Each jaw of a small gripper swings through 45 degrees on one of these sleeves, 600 a year. An M4 bolt clamps the sleeve between two fixed plates of aluminium 5052-H32 whose faces are to stand 23 mm apart. The jaw is a pair of aluminium plates, each 2 mm thick with a 6 mm reamed bore. With its spacer and thrust washers it stacks to 22.2 mm, and it must stay free when the bolt is tight. The side load reaches about 90 N, nearly all of it on one plate. The pivot is greased at assembly, works indoors, and is rarely serviced.

The bolt's clamping force must go past the jaw, not through it. So the sleeve is as long as the gap, 23 mm, and leaves the 22.2 mm stack 0.8 mm of play before painting, provided the nut is not overtightened. 1 N m beyond the nut's own drag clamps with about 1 / (0.2 x 0.004) = 1250 N, or 120 MPa on the 10.3 mm2 of each end, which brass and plates bear. The 3 N m often given to an M4 would make that about 360 MPa and sink the ends into the plates. The ends are faced to length, where 0.1 mm either way does no harm.

I turn it from free-cutting brass bar, which runs well against aluminium with a little grease and machines quickly. The pressure is 90 / (6 x 2) = 7.5 MPa on the loaded plate, low for a slow swing. The outside is 5.95 mm, which gives 0.05 in the reamed bores: free to turn, but tight enough to keep the jaw's teeth in mesh. This is the size to hold closely, to +0 / -0.02 mm; a general tolerance of 0.1 mm either way could keep the sleeve out of the bores. A 4.2 mm bore passes the M4 bolt and leaves a wall of nearly 0.9 mm. Small chamfers outside lead it into the plates.

The model, in build123d:

```python
"""Pivot sleeve."""

from build123d import *

SHEET = 2  # each jaw plate
JAW_GAP, THRUST_T, END_PLAY = 15, 1.6, 0.4  # the play is a side, before coating
JAW_OUT = JAW_GAP / 2 + SHEET
PALM_IN = JAW_OUT + THRUST_T + END_PLAY
SLEEVE_D, SLEEVE_PLAY, SLEEVE_BORE = 6, 0.05, 4.2
ON_FLOOR = (Align.CENTER, Align.CENTER, Align.MIN)


def tube(outside, bore, length):
    with BuildPart() as piece:
        Cylinder(outside / 2, length, align=ON_FLOOR)
        Hole(bore / 2)
    return piece.part


with BuildPart() as sleeve:
    add(tube(SLEEVE_D - SLEEVE_PLAY, SLEEVE_BORE, 2 * PALM_IN))
    chamfer(sleeve.edges().filter_by(GeomType.CIRCLE).sort_by(SortBy.RADIUS)[-2:], 0.2)

result = sleeve.part
```
